Behind a robot's shoulder hub lie twelve screw heads and a grease plug in a round recess. This cover keeps dust and weld spatter out of it.

Taken from the hub's axis and its outer face:

- flat seat between 158 and 186 mm diameter;
- four M5 threads, 10 mm deep, on a 172 mm circle;
- screw heads at least 25 mm below the seat;
- outside, the gas hose crosses in front of the hub, about 25 mm off the seat at its nearest in the welding pose; the weld cable and the conduit pass further out.

Someone may lean on the middle with 200 N. The cover comes off for each grease change, with a hand key. The recess isn't under pressure. The hub swings with the arm, so keep it light. Quantity: 300 a year.

A flat disc does this job: the screw heads lie well below the seat, so no dish is needed. With its button heads it stands under 6 mm high, clear of the gas hose, and once unscrewed it slides out sideways under it. It is laser-cut from 3 mm S235, without tooling, and powder coated.

The diameter is 184 mm, 1 mm inside the seat's edge all round. A 9.5 mm button head on the 172 mm circle reaches 181.5 mm and still lies wholly on the disc. The four 5.5 mm holes are evenly spaced, so the cover fits in any of four positions.

Steel that spans the screw circle bends about 0.14 mm under 200 N at its centre, far from the screws below. It weighs 0.6 kg. There is no gasket, since the recess holds no pressure and only dust and spatter have to stay out.

The part in CadQuery (millimetres):

```python
"""Hub cap."""

import cadquery as cq

CLEAR = {3: 3.4, 4: 4.5, 5: 5.5, 6: 6.6, 8: 9, 10: 11, 12: 13.5, 16: 18, 20: 22}
COVER_T = 3
HUB_CAP_D = 184

result = (
    cq.Workplane("XY")
    .circle(HUB_CAP_D / 2)
    .extrude(COVER_T)
    .faces(">Z")
    .workplane(origin=(0, 0, COVER_T))
    .polarArray(172 / 2, 45, 360, 4)
    .hole(CLEAR[5])
)
```
